Each low-voltage terminal of a transformer is one conductor that runs from the oil, through a cast resin bushing, to the customer's cables. Distances are from the tank's outer face.
- Current 3,617 A continuous.
- Outside: three cable lugs side by side on each face, each with four 14.3 mm holes at 44.45 mm; the nearest holes lie 90 mm out.
- A hanger between 343 and 355 mm out takes the cables' weight; its slot is cut to suit.
- Resin surrounds the conductor from 50 mm outside to 38 mm inside, within 60 × 140 mm. Cable pull must not slide it through the resin.
- Inside, under oil: a flexible link 100 mm wide with four holes of the same pattern, centred 90 mm in. The link begins 45 mm in and leads on inward.
- Yearly need: 800.

Both ends want flat pads with the same hole pattern, so a straight copper bar does the job without a joint. It is sawn from round-edged bar and drilled.

I choose 100 × 20 mm. The full section runs at 1.8 A/mm². Across a pair of holes 71.4 × 20 = 1,428 mm² remain, at 2.5 A/mm². The 100 mm width matches the flexible link, and 20 mm of resin is left on every side.

The length is 495 mm: 360 mm outside, which passes the hanger by 5 mm, and 135 mm inside, 23 mm past the link's last holes. Twelve holes in six columns serve the three lug positions, and four serve the link.

Two 12 mm cross holes within the resin fill during casting and lock the bar against pull. The 3 mm edge radius avoids sharp corners that would crack the resin. The contact pads are tinned.

The model, in CadQuery:

```python
"""LV spade. Along y, with y = 0 on the tank's outer face: a twelve-hole NEMA pad outside, a four-hole one under oil; in the resin it is bare and blasted."""

import cadquery as cq

NEMA = 44.45
NEMA_HOLE = 14.3
SPADE_T, SPADE_R, SPADE_OUT, SPADE_IN, SPADE_FIRST, SPADE_PAD = 20, 3, 360, 135, 90, 90
SPADE_PADS = [(-SPADE_FIRST - 2.5 * NEMA, 6), (SPADE_PAD, 2)]  # middle, and columns of holes
SPADE_KEYS = (-27, 7)
SPADE_KEY_D = 12
BAR_W = 100


def nema_places(y, columns=2):
    """NEMA pad: (y, z) of two rows of holes through a bar that stands on edge along y."""
    return [(y + (k - (columns - 1) / 2) * NEMA, s * NEMA / 2) for k in range(columns) for s in (-1, 1)]


def nema_holes(y, columns=2):
    return (
        cq.Workplane("YZ")
        .pushPoints(nema_places(y, columns))
        .circle(NEMA_HOLE / 2)
        .extrude(SPADE_T, both=True)
    )


spade = (
    cq.Workplane("XZ", origin=(0, SPADE_IN, 0))
    .rect(SPADE_T, BAR_W)
    .extrude(SPADE_IN + SPADE_OUT)
    .edges("|Y")
    .fillet(SPADE_R)
)
for pad in SPADE_PADS:
    spade = spade.cut(nema_holes(*pad))

keys = (
    cq.Workplane("YZ")
    .pushPoints([(y, 0) for y in SPADE_KEYS])
    .circle(SPADE_KEY_D / 2)
    .extrude(SPADE_T, both=True)
)

result = spade.cut(keys)
```
